Please design the stator core of a 5.5 kW two-pole motor for 50 Hz.

It sits in an aluminium frame with a plain bore of 190.00 mm at 20 °C and must not turn or loosen there under 18 N m. In service the frame reaches 100 °C and the core 110 °C. The frame may be heated to 150 °C for assembly. Inside the core runs a rotor 105 mm in diameter and 120 mm long, whose shaft sags by up to 0.03 mm.

The winding needs 24 equal slots, each holding 48 turns of two 0.9 mm enamelled wires plus the slot liner. The wires are drawn in from the bore. Flux per pole is 9.3 mWb. We build 3,000 motors a year.

Alternating flux calls for thin sheet, so the core is a stack of 0.5 mm M400-50A laminations, stamped and interlocked to 120 mm, the rotor's length.

The outside is 190.26 mm. Heated to 150 °C, the frame opens by about 0.58 mm and the core drops in. In service the aluminium grows 0.15 mm more than the steel, so 0.11 mm of grip remains and no key is needed.

The bore is 106 mm, leaving a 0.5 mm air gap, many times the shaft's sag. Copper in one slot is 48 × 2 × 0.64 = 61 mm². The slot has about 155 mm², so the fill is 40 % and the wires can be drawn in through a 3 mm mouth. The slots widen outward, which keeps the teeth about 7 mm wide all along. Behind them, 23 mm of steel carries half the pole's flux at 1.7 T.

The model, in FreeCAD:

```python
"""Stator core."""

import FreeCAD as App
import Part
from FreeCAD import Vector

CORE_L = 120
STATOR_R = 95
STATOR_BORE_R = 53
SLOTS = 24
SHRINK_FIT = 0.26


def stator_slots():
    """The slots with their openings to the bore, as solids to cut."""
    points = [(STATOR_BORE_R + 2, -3.6), (72, -5.7), (72, 5.7), (STATOR_BORE_R + 2, 3.6)]
    profile = Part.makePolygon([Vector(x, y, 0) for x, y in points + points[:1]])
    slot = Part.Face(profile).extrude(Vector(0, 0, CORE_L))
    corners = [e for e in slot.Edges
               if abs(e.CenterOfMass.x - 72) < 0.01 and abs(e.Length - CORE_L) < 0.01]
    slot = slot.makeFillet(3, corners)

    opening = Part.makeBox(4, 3, CORE_L, Vector(STATOR_BORE_R + 1 - 2, -1.5, 0))
    slot = slot.fuse(opening).removeSplitter()
    return [slot.rotated(Vector(0, 0, 0), Vector(0, 0, 1), i * 360 / SLOTS) for i in range(SLOTS)]


core = Part.makeCylinder(STATOR_R + SHRINK_FIT / 2, CORE_L)
core = core.cut(Part.makeCylinder(STATOR_BORE_R, CORE_L))
core = core.cut(stator_slots())

result = core.removeSplitter()
Part.show(result)
```
